Plain bearing on which a squeegee swings about an upright pin:

- Datum: top of the steel arm plate that carries it, on the pin's axis.
- Plate: 6 mm thick, with a 34.4 mm hole and three M6 threads on a 29 mm radius, at 0° and ±100°. The screws have 18 mm washers.
- Pin: 19.9 mm, stainless. Its 40 mm head has its upper face 11 mm below the datum. A circlip above the bearing holds it; the groove follows the bearing's length.
- Free height above the plate: 60 mm.
- Motion: ±35°, slow, all day.
- Load when lifted: 9 kg, with its centre 200 mm behind the pin, so 18 N m. A spring adds up to 260 N sideways.
- Dirty water, no greasing.
- 300 a year.

Dirty water and no grease call for a plastic bearing. Acetal takes up little water, runs dry on stainless steel, and turns cleanly from bar, so no mould is needed for 300 a year.

Length settles the shape. The hanging squeegee tips the pin with 18 N m. Over the 48.8 mm bore the edge pressure is about 6 × 18,000 / (20 × 48.8²) = 2.3 MPa. A bearing that ended at its flange would be 18.8 mm long and see 15 MPa, which is too much for acetal. So a 38 mm neck rises 30 mm above the flange.

- The flange is 76 mm across and 8 mm thick. The washers just fit between the neck and its rim.
- The 34 mm spigot passes through the plate and ends 10.8 mm below its top. It keeps the pin's head off the steel, and leaves 0.2 mm above that head.
- The neck's flat top carries the circlip, and with it the weight.

The model, in CadQuery:

```python
"""Swing bearing. The origin lies on the pin's axis, 96 mm below the datum: the arm plate's top is at z = 96."""

import math
import cadquery as cq

CLEAR = {3: 3.4, 4: 4.5, 5: 5.5, 6: 6.6, 8: 9, 10: 11}  # clearance holes, ISO 273 medium
ARM_T = 6
LIFT_WEB_Z = 90
SWING_PIN = 20
SWING_SCREW_R = 29
SWING_SCREWS = (0, 100, -100)
SWING_BEARING_Z = (85.2, 104, 134)  # thrust face, top of the flange, top


def polar(radius, angle):
    return radius * math.cos(math.radians(angle)), radius * math.sin(math.radians(angle))


SWING_BOLTS = [polar(SWING_SCREW_R, angle) for angle in SWING_SCREWS]
WEB_TOP = LIFT_WEB_Z + ARM_T
SWING_BEARING_PROFILE = [(SWING_PIN / 2 + 0.8, SWING_BEARING_Z[0]), (16.5, SWING_BEARING_Z[0]), (17, SWING_BEARING_Z[0] + 0.5), (17, WEB_TOP), (38, WEB_TOP), (38, SWING_BEARING_Z[1] - 0.5), (37.5, SWING_BEARING_Z[1]),
                         (19, SWING_BEARING_Z[1]), (19, SWING_BEARING_Z[2] - 1), (18, SWING_BEARING_Z[2]), (SWING_PIN / 2, SWING_BEARING_Z[2]), (SWING_PIN / 2, SWING_BEARING_Z[0] + 0.8)]


def make_swing_bearing():
    return (
        cq.Workplane("XZ")
        .polyline(SWING_BEARING_PROFILE)
        .close()
        .revolve(360, (0, 0), (0, 1))
        .copyWorkplane(cq.Workplane("XY", origin=(0, 0, SWING_BEARING_Z[1])))
        .pushPoints(SWING_BOLTS)
        .hole(CLEAR[6])
    )


result = make_swing_bearing()
```
